- An operator turns this shaft by 29.5° to cock a spring-loaded lever, which later trips a switch.
- Datum: the cubicle's front face, y inward along the axis.
- Hand lever: a socket 36 across with a 19.3 square, 25 deep. It stops against a cover at y −2 to 0, which has a 28 mm hole.
- Front bearing: a 25.3 mm hole in a plate at y 6 to 10.
- The sprung lever is 8 thick, bore 20, at y 54 to 62, and is fixed to the shaft.
- Rear bearing: bore 20, y 62.5 to 87, closed behind.
- A latch hook moves at y 43 to 51 and rises to 10.2 from the axis.
- Torque: 94 N m while cocking. It must not slide out forwards.
- Seldom moved, indoors, greased.
- 200 a year.

The hook settles the slimmest part. It comes within 10.2 mm of the axis, so from y 40 back the shaft is 19.9 mm thick and clears it by a quarter of a millimetre. The same diameter fits the lever's bore and the rear bearing, and the shaft ends 1 mm before the wall.

In front of the hook there is room for a 30 mm collar. It starts at y 10.5, just behind the front plate, and keeps the shaft from being pulled out. A 24.9 mm journal runs in that plate.

The square is 19 mm and stands 25 mm out, so that 23 mm of it enter the socket in front of the cover. Its twist is 94 000 / (0.208 × 19³) = 66 MPa; in the thin part it is 61 MPa. S355 carries both with ample margin and can be welded to the lever.

It is turned from both ends, the square is milled, and it is zinc plated together with the lever.

The model, in build123d:

```python
"""Cocking shaft. Carries the opening lever; thinner where the hook rises under it."""

from build123d import *

PLAY = 0.5
SHAFT_D = 25
LEVER_SQUARE = (19, 25)
MECHANISM_Y = 87
FRONT_PLATE_Y = 6
FRONT_PLATE_T = 4
CAM_Y = 44
COLLAR_D = 30
POINTER_Y = (1, 4)
DRIVE_Y = FRONT_PLATE_Y + FRONT_PLATE_T + PLAY
OPENER_PIN = 20
HOOK_Y = CAM_Y - 1
UP = (0, 0, 1)
RIGHT = (1, 0, 0)
IN = (0, 1, 0)
CUT = Mode.SUBTRACT


def plane(axis, at):
    """Square to an axis. Sketches on it are in (y, z), (x, z) or (x, y)."""
    return {"X": Plane.YZ.offset(at), "Y": Plane.XZ.offset(-at), "Z": Plane.XY.offset(at)}[axis]


def prism(sketch, axis, span, mode=Mode.ADD):
    """Extrudes a sketch over a span of an axis."""
    extrude(plane(axis, min(span)) * sketch, amount=max(span) - min(span), dir={"X": RIGHT, "Y": IN, "Z": UP}[axis], mode=mode)


def circles(d, spots=((0, 0),)):
    with BuildSketch() as s:
        with Locations(*spots):
            Circle(d / 2)
    return s.sketch


def rectangles(w, h, spots=((0, 0),), r=0):
    with BuildSketch() as s:
        with Locations(*spots):
            RectangleRounded(w, h, r) if r else Rectangle(w, h)
    return s.sketch


(flats, out), neck = LEVER_SQUARE, HOOK_Y - 3
with BuildPart() as p:
    prism(circles(SHAFT_D - 0.1), "Y", (-out, neck))
    prism(circles(COLLAR_D), "Y", (DRIVE_Y, neck))
    prism(circles(OPENER_PIN - 0.1), "Y", (neck, MECHANISM_Y - 1))
    prism(circles(COLLAR_D) - rectangles(flats, flats), "Y", (-out, POINTER_Y[1]), CUT)

result = p.part
```
